The front bodywork of a robot tractor has two tiers, and this level part closes the step between them. The datum is the centre of the upper tier's round front. The lower tier's shell reaches 425 mm ahead, where it is 708 mm wide with corners of 100 mm radius, and 245 mm behind, where it is 644 mm wide. The upper tier, a dome of about 20 kg, stands on this part. Its outer face is a half round of 333 mm radius whose sides run rearward flush with the lower shell. Inside its front wall a hook with a 16 mm toe pointing forward has to catch under this part, and come free when the dome is drawn back 20 mm. The engine is serviced from above, through the middle. We build 20 a year, and branches brush along it.

The dome needs a ledge to stand on, and the engine needs the largest possible opening. So the part is a flat U that follows the lower shell outside and the dome inside, open to the rear.

Its inner edge lies 25 mm inside the dome's outer face all round. The dome's wall stands on that lap, and at the front the hook's toe reaches about 14 mm beneath it. A 20 mm slide therefore frees it. The side arms are only these 25 mm wide, since dome and shell are flush there. In front the band is 117 mm deep.

The sheet is 1.9 mm DC01, laser cut with no bends. The thin arms are limp on their own, but the edge of the shell below stiffens them once welded. The outer corners repeat the shell's 100 mm radius, so no edge is left to catch branches.

The model, in build123d:

```python
"""Nose deck. The front points to -Y, and the centre of the dome's round front lies at (0, DOME_Y), not at the origin."""

from functools import cache
from math import cos, radians, sin, tan
from build123d import *

SKIN = 1.9
NOSE_FRONT = -1760
NOSE_BACK = -1090
NOSE_CORNER = 100
DECK_LAP = 25
SEAM_Y = -620
SEAM_HALF = 300
NOSE_TAPER = 2.7
DOME_Y = -1335


def outline(*corners):
    """A face through corners (u, v); a third number rounds that corner."""
    with BuildSketch() as face:
        Polygon(*[c[:2] for c in corners], align=None)
        for u, v, radius in (c for c in corners if len(c) > 2 and c[2]):
            fillet(face.vertices().sort_by_distance((u, v, 0))[0], radius)
    return face.sketch


def mirrored(half):
    """Corners of one half, followed by those of the other half."""
    return [*half, *[(-c[0], *c[1:]) for c in half[::-1] if c[0]]]


def polar(centre, radius, angle):
    return centre[0] + radius * cos(radians(angle)), centre[1] + radius * sin(radians(angle))


def nose_half(y):
    return SEAM_HALF + (SEAM_Y - y) * tan(radians(NOSE_TAPER))


DOME_R = nose_half(DOME_Y) * cos(radians(NOSE_TAPER))


def dome_plan(inset, back, stretch=1):
    """The upper tier from above: a round front, and sides that run on from the lower tier's."""
    radius, half = DOME_R - inset, nose_half(back) - inset / cos(radians(NOSE_TAPER))
    spots = [(half, back), *[polar((0, DOME_Y), radius, angle) for angle in (NOSE_TAPER, -90, 180 - NOSE_TAPER)], (-half, back)]
    spots = [(x, SEAM_Y + (y - SEAM_Y) * stretch) for x, y in spots]
    with BuildSketch() as plan:
        with BuildLine():
            ThreePointArc(*spots[1:4])
            Polyline(spots[3], spots[4], spots[0], spots[1])
        make_face()
    return plan.sketch


@cache
def make_nose_deck():
    with BuildPart() as part:
        with BuildSketch():
            add(outline(*mirrored([(nose_half(NOSE_BACK), NOSE_BACK), (nose_half(NOSE_FRONT), NOSE_FRONT, NOSE_CORNER)])))
            add(dome_plan(DECK_LAP, SEAM_Y), mode=Mode.SUBTRACT)
        extrude(amount=SKIN / 2, both=True)
    return part.part


result = make_nose_deck()
```
